- Gives machine builders a flat area beside a robot's tool face, to drill for their own valves or sensors: up to 1 kg, centred 90 mm from the tool axis.
- Flange: collar Ø70 with four M4 threads on Ø62, at 45°. From it a Ø40 rim stands up 8 mm; its end is the standard tool face.
- Nothing may stand in front of that face, as grippers of any width are bolted to it.
- Blank area wanted beyond the collar: at least 85 × 75 mm.
- Quick moves, up to about 3 g; coolant splash.
- 300 a year.

The rim's height settles the thickness: 8 mm of plate on the collar would end flush with the tool face, but only if it were bare and exactly to size. Paint on both sides adds about 0.1 mm, and the plate's own tolerance can add a few tenths, so it would stand in front of the tool face and a wide gripper would bear on it instead. The plate is therefore 6 mm thick, a stock size that stays at least 1.5 mm behind the face.

For the same reason the four M4 screws are countersunk, with no head left proud: even a button head, 2.2 mm high, would pass the face.

It is laser-cut from 6061-T6, drilled and countersunk in a jig, and painted black. A Ø40.3 bore drops over the rim. Round the flange the edge is an arc of 49 mm radius; to one side it runs on at full width to 122 mm from the axis. That leaves 98 × 87 mm blank beyond the collar.

Strength is ample. At 3 g the kilogram gives about 2.7 N m; beside the bore 57.7 mm of width remain, and 2,700 / (57.7 × 6² / 6) is 8 MPa. The thickness also gives builders depth for threads of their own: one and a half diameters at M4.

The model, in build123d:

```python
"""Tool bracket."""

import math
from typing import NamedTuple
from build123d import *

BRACKET_R, BRACKET_LENGTH, BRACKET_THICK = 49, 122, 6  # the flange's rim is 8 high, so that the painted plate stays behind the tool face
PITCH = {3: 0.5, 4: 0.7, 5: 0.8, 6: 1, 8: 1.25, 12: 1.75, 20: 2.5}
CLEAR = {3: 3.4, 4: 4.5, 5: 5.5, 6: 6.6, 8: 9}
UP = (0, 0, 1)


class Holes(NamedTuple):
    """A set of like holes: their mouths, the way out of them, and how they are made (drill, tap or ream)."""
    points: list
    way: tuple
    d: float
    depth: float
    kind: str = "drill"
    blind: bool = False
    sink: tuple = (0, 0)  # counterbore: diameter, depth

    @property
    def drill(self):
        return round(self.d - {"drill": 0, "tap": PITCH.get(self.d), "ream": 0.3}[self.kind], 1)

    @property
    def drill_depth(self):
        return self.depth + self.blind * {"drill": 0, "tap": 2.5 * PITCH.get(self.d, 0), "ream": 1}[self.kind]


def ring(centre, way, d, count, start=0):
    """Points on a bolt circle about an axis; angles run from x to y, from x to z, or from y to z."""
    u, v = [Vector(*(i == k for i in range(3))) for k in range(3) if not way[k]]
    angles = [math.radians(start + 360 * k / count) for k in range(count)]
    return [tuple(Vector(centre) + (u * math.cos(a) + v * math.sin(a)) * (d / 2)) for a in angles]


BRACKET_CIRCLE = 62
BRACKET_BORE, BRACKET_SINK = 40.3, 9.2
BRACKET_HOLES = Holes(ring((0, 0, BRACKET_THICK), UP, BRACKET_CIRCLE, 4, 45), UP, CLEAR[4], BRACKET_THICK)

with BuildPart() as part:
    with BuildSketch() as outline:
        Circle(BRACKET_R)
        with Locations((0, BRACKET_LENGTH / 2)):
            Rectangle(2 * BRACKET_R, BRACKET_LENGTH)
        fillet(outline.vertices().group_by(Axis.Y)[-1], 2)
        Circle(BRACKET_BORE / 2, mode=Mode.SUBTRACT)
    extrude(amount=BRACKET_THICK)
    with Locations(*BRACKET_HOLES.points):
        CounterSinkHole(CLEAR[4] / 2, BRACKET_SINK / 2, counter_sink_angle=90)

result = part.part
```
